A screw's fixed bearings sit in a bored block, and this part holds their outer rings in. It also centres the motor's mounting plate on the screw. Distances count outward from the block's face.

- Bearing pair: 35 mm outside, its outer ring 2 mm below the face; press on the ring only outside 29 mm diameter.
- Block: four M4 threads on a 46 mm circle.
- Mounting plate: 10 mm thick against the face, with a 56 mm bore that must be centred.
- A 21 mm spacer turns in the middle, followed by a 25 mm lock nut from 6 mm outward.
- A pulley turns from 15.5 mm outward.
- Thrust on the ring: 3,840 N peak, outward.
- Needed: 800 a year.

The part has to clamp one diameter and centre another, so both must run true to each other. I turn spigot, pilot and bore in one chucking from C45, then drill and blacken it.

The spigot is 34.95 mm across and 2.7 mm long. The ring lies only 2 mm deep, so the flange stands 0.7 mm off the block and the screws press on the bearing, not on the block. The flange is 55.95 mm across, a close fit in the plate's bore, and 5 mm thick. With 4 mm screw heads the stack ends 9.7 mm from the face, inside the plate.

The 29 mm bore clears the spacer by 4 mm all round. Peak thrust puts 3,840 / 4 = 960 N on each M4 screw, about 110 MPa.

The model, in build123d:

```python
"""Bearing retainer."""

from math import cos, radians, sin
from build123d import *

LEAD_IN = 0.5
CLEAR = {3: 3.4, 4: 4.5, 6: 6.6, 8: 9}
FIXED_BEARING = (15, 35, 11)
FIXED_SINK = 2
FIXED_SHOULDER_D = 29
RETAINER_D, RETAINER_T, RETAINER_GAP, RETAINER_PCD, SPIGOT_PLAY = 56, 5, 0.7, 46, 0.05
RETAINER_SCREWS = [(RETAINER_PCD / 2 * cos(radians(a)), RETAINER_PCD / 2 * sin(radians(a))) for a in (45, 135, 225, 315)]
DOWN = (Align.CENTER, Align.CENTER, Align.MAX)


def underneath(z, places):
    return [Location((x, y, z), (180, 0, 0)) for x, y in places]


def bore(places, d, depth, lead_in=0):
    with Locations(*places):
        Cylinder(d / 2, depth, align=DOWN, mode=Mode.SUBTRACT)
        if lead_in:
            Cone(d / 2, d / 2 + lead_in, lead_in, align=DOWN, mode=Mode.SUBTRACT)


def turned(outline):
    """Revolves an outline of (radius, z) about z."""
    with BuildSketch(Plane.XZ) as section:
        Polygon(*outline, align=None)
    revolve(section.sketch, Axis.Z)


def retainer_outline():
    """z = 0 presses on the outer ring."""
    inside, spigot, flange = FIXED_SHOULDER_D / 2, (FIXED_BEARING[1] - SPIGOT_PLAY) / 2, (RETAINER_D - SPIGOT_PLAY) / 2
    step = FIXED_SINK + RETAINER_GAP
    top = step + RETAINER_T
    return [(inside, 0), (spigot - LEAD_IN, 0), (spigot, LEAD_IN), (spigot, step), (flange, step), (flange, top - LEAD_IN), (flange - LEAD_IN, top), (inside, top)]


with BuildPart() as retainer:
    turned(retainer_outline())
    bore(underneath(0, RETAINER_SCREWS), CLEAR[4], 2 * RETAINER_T)

result = retainer.part
```
